A pool cleaner's control valve bleeds in water when the pump pulls too hard. Please design its moving flap.

Measure from the 3 mm hinge pin, which crosses the valve's side port 4 mm inside the mouth. At its mouth the port is 28 mm wide inside, flat 2 mm below the pin, with a round top of 14 mm radius centred 16 mm above it. Inward it narrows by 1 degree on every side. Its floor is cut away from 4 mm inward of the pin to the mouth.

An extension spring pulls the flap shut from outside the port, in a plane 28 mm to the left of the port's middle as you look into its mouth. It is 50 mm long inside its hooks, at 0.83 N/mm. Its far hook goes round one of three 3.4 mm pegs, centred here: 37.5 mm inward and 7.5 up, 45 and 1.5 up, or 52.5 and 4.5 down.

The flap should start to open at about 13, 17 and 24 kPa and swing 30 degrees. A stop 9 to 13 mm below the pin, midway across the port, halts it when shut; its face slants from 2.6 mm inward of the pin at the top to 3 mm at the bottom. Slight leakage is fine.

Plate, hub, lever and spring peg come out of the mould as one PP piece, so nothing can work loose.

The plate is 3.2 mm thick and leans 30 degrees into the port, like a throttle. It clears the port by 0.3 mm and needs no seal, since slight leakage is allowed. About 830 mm² of plate, centred 15.5 mm from the pin, gives 0.17 N m at 13 kPa.

The lever has to match that. It puts the spring's peg 36 mm below the pin, leaning 6 degrees inward. On the first far peg the spring is stretched 8.3 mm and pulls 6.9 N, 25 mm from the pin: 0.17 N m. The other pegs add both stretch and leverage, for about 17 and 24 kPa.

The lever is 4.5 mm thick, 4.1 mm in its slanted part, and cranked outward to reach the spring's plane. A tab between lever and hub braces it and meets the stop. The hub is 8 mm across, with a hole of at least 3.2 mm for the pin.

The model, in CadQuery:

```python
"""Valve flap. Drawn about its hinge. The plate opens inward when the vacuum overcomes the spring on its lever, which runs right into the hub.
It has no seal: shut, its rim passes a tenth of the open flow."""

import math
import cadquery as cq

DRAFT = 1
SLOPE = math.tan(math.radians(DRAFT))
VALVE_WALL = 2
PORT_Z, PORT_HALF, PORT_FLOOR, PORT_END = 72, 16, 52, 44
FLAP_AT = (40, 56)
FLAP_T = 3.2
FLAP_HUB_R = 4
HINGE_D = 3
LEVER_L, LEVER_LEAN, LEVER_T, LEVER_Y = 36, 6, 4.5, 23.5
PLATE_LEAN, PLATE_GAP = 30, 0.3  # the plate leans into the port like a throttle, and opens 300 mm2
SPRING_Y = -28
PEG_D, PEG_HEAD, PEG_GROOVE = 3.4, 5.6, 2.4


def port(inset, start):
    """The side port: round on top and flat below. Its outside has draft toward both sides, its inside toward the mouth."""
    sections = []
    for x in (start, PORT_END):
        d = inset + (PORT_END - x) * SLOPE * bool(inset)
        y, low = PORT_HALF - d, PORT_FLOOR + d
        points = [(y, PORT_Z), (y, low + 0.3), (0, low), (-y, low + 0.3), (-y, PORT_Z)]
        section = cq.Workplane("YZ", origin=(x, 0, 0)).polyline(points).threePointArc((0, PORT_Z + y), points[0]).close()
        sections.append(section.val())
    return cq.Workplane(obj=cq.Solid.makeLoft(sections, True))


def peg(x, z, root):
    """A peg that stands out sideways from root, with a groove for the spring's hook under its round head."""
    shoulder, head = -SPRING_Y - PEG_GROOVE / 2, -SPRING_Y + PEG_GROOVE / 2
    top, rim, rise = head + 2.2, PEG_HEAD / 2 - 0.05, 1.3
    dome_r = (rim**2 + rise**2) / (2 * rise)
    angle = math.atan2(rise, rim)  # half the dome's angle
    return (
        cq.Workplane(cq.Plane((x, 0, z), (0, 0, 1), (1, 0, 0)))
        .polyline([
            (0, root),
            (PEG_HEAD / 2 + 0.25, root),
            (PEG_HEAD / 2 + 0.05, shoulder),
            (PEG_D / 2, shoulder),
            (PEG_D / 2, head),
            (PEG_HEAD / 2, head),
            (rim, top - rise),
        ])
        .threePointArc((dome_r * math.sin(angle), top - dome_r * (1 - math.cos(angle))), (0, top))
        .close()
        .revolve(360, (0, 0, 0), (0, 1, 0))
    )


half = PORT_HALF - VALVE_WALL - 0.45
outer = [(-half, 0), (-half, -7), (-LEVER_Y, 8 - LEVER_L), (-LEVER_Y, -LEVER_L - 6)]
side = (
    cq.Workplane("XZ")
    .polyline([(-3.5, -LEVER_L), (-5, -10), (-3, -5), (-3, -1), (3.6, -1), (5.5, -7), (3.5, -LEVER_L)])
    .threePointArc((0, -LEVER_L - 3.5), (-3.5, -LEVER_L))
    .close()
    .extrude(30, both=True)
)
# the tab that meets the stop, and braces the lever
tab = (
    cq.Workplane("YZ")
    .polyline([(half - 1, 0), (1 - half, 0), (-half - 2, -19), (4, -13), (half - 1, -6)])
    .close()
    .extrude(FLAP_T / 2, both=True)
)
lever = (
    cq.Workplane("YZ")
    .polyline(outer + [(y + LEVER_T, z) for y, z in reversed(outer)])
    .close()
    .extrude(6, both=True, taper=2)
    .intersect(side)
    .union(peg(0, -LEVER_L, LEVER_Y - 1))
    .union(tab)
)

plate = (
    cq.Workplane("XY")
    .box(FLAP_T, 2 * PORT_HALF, 45, centered=(True, True, False))
    .rotate((0, 0, 0), (0, 1, 0), -PLATE_LEAN)
    .intersect(port(VALVE_WALL + PLATE_GAP, 0).translate((-FLAP_AT[0], 0, -FLAP_AT[1])))
)
hub = cq.Workplane("XZ").circle(FLAP_HUB_R).extrude(half + 0.1, both=True)
bore = (
    cq.Workplane("XY")
    .polyline([
        (0, -PORT_HALF),
        (HINGE_D / 2 + 0.25, -PORT_HALF),
        (HINGE_D / 2 + 0.1, 0),
        (HINGE_D / 2 + 0.25, PORT_HALF),
        (0, PORT_HALF),
    ])
    .close()
    .revolve(360, (0, 0, 0), (0, 1, 0))
)

result = plate.union(lever.rotate((0, 0, 0), (0, 1, 0), LEVER_LEAN)).union(hub).cut(bore)
```
